- A patient lift's seat closes from two halves, whose back posts then stand side by side. This part, on the left post, must bring them into line as they close and make them share the load.
- Datum: the left post's inner face. Both posts are steel tubes, 25 mm in diameter, wall 2.5; the right one's face is 9 mm away when closed.
- Each post has a 10 mm hole in its inner face, opposite the other.
- The halves may arrive up to 4 mm out of line.
- Load: up to 735 N across the part, when the patient sits on one half only. A hook holds the halves together.
- It is closed several times a day, in wet rooms.
- 2,000 a year.

A tapered peg does both jobs: it finds the hole, then fills it. It is turned from 13 mm bar in S355, welded to the left post and powder-coated with it.

A spigot of 9.8 mm, as long as the tube's wall, sits in the left hole and places the part for welding. Then comes a body of 12 mm, and a cone at 30 degrees to its axis, down to a tip of 2 mm. With a 2 mm tip and a 10 mm hole, it still enters when the posts are 4 mm out of line.

The cone measures exactly 10 mm at 9 mm from the post, where the right face stands. So it seats in the hole's edge just as the halves close, and takes up the play in height. The slope also pushes the halves apart under load, which the hook must hold.

At the root, 735 x 9 / 170 = 39 MPa.

CAD program (CadQuery, mm):

```python
"""Centring cone."""

import cadquery as cq
from math import radians, tan

FRAME_D = 25
FRAME_WALL = 2.5
POST_Y = 17
STUD_SPIGOT_D = 10
CONE_D = 12
CONE_TIP = 2
CONE_ANGLE = 30

CONE = [(0, -FRAME_WALL), (STUD_SPIGOT_D / 2 - 0.1, -FRAME_WALL), (STUD_SPIGOT_D / 2 - 0.1, 0), (CONE_D / 2, 0),
        *[(d / 2, 2 * POST_Y - FRAME_D + (STUD_SPIGOT_D - d) / 2 / tan(radians(CONE_ANGLE))) for d in (CONE_D, CONE_TIP)]]
CONE.append((0, CONE[-1][1]))

result = cq.Workplane("XZ").polyline(CONE).close().revolve(360, (0, 0, 0), (0, 1, 0))
```
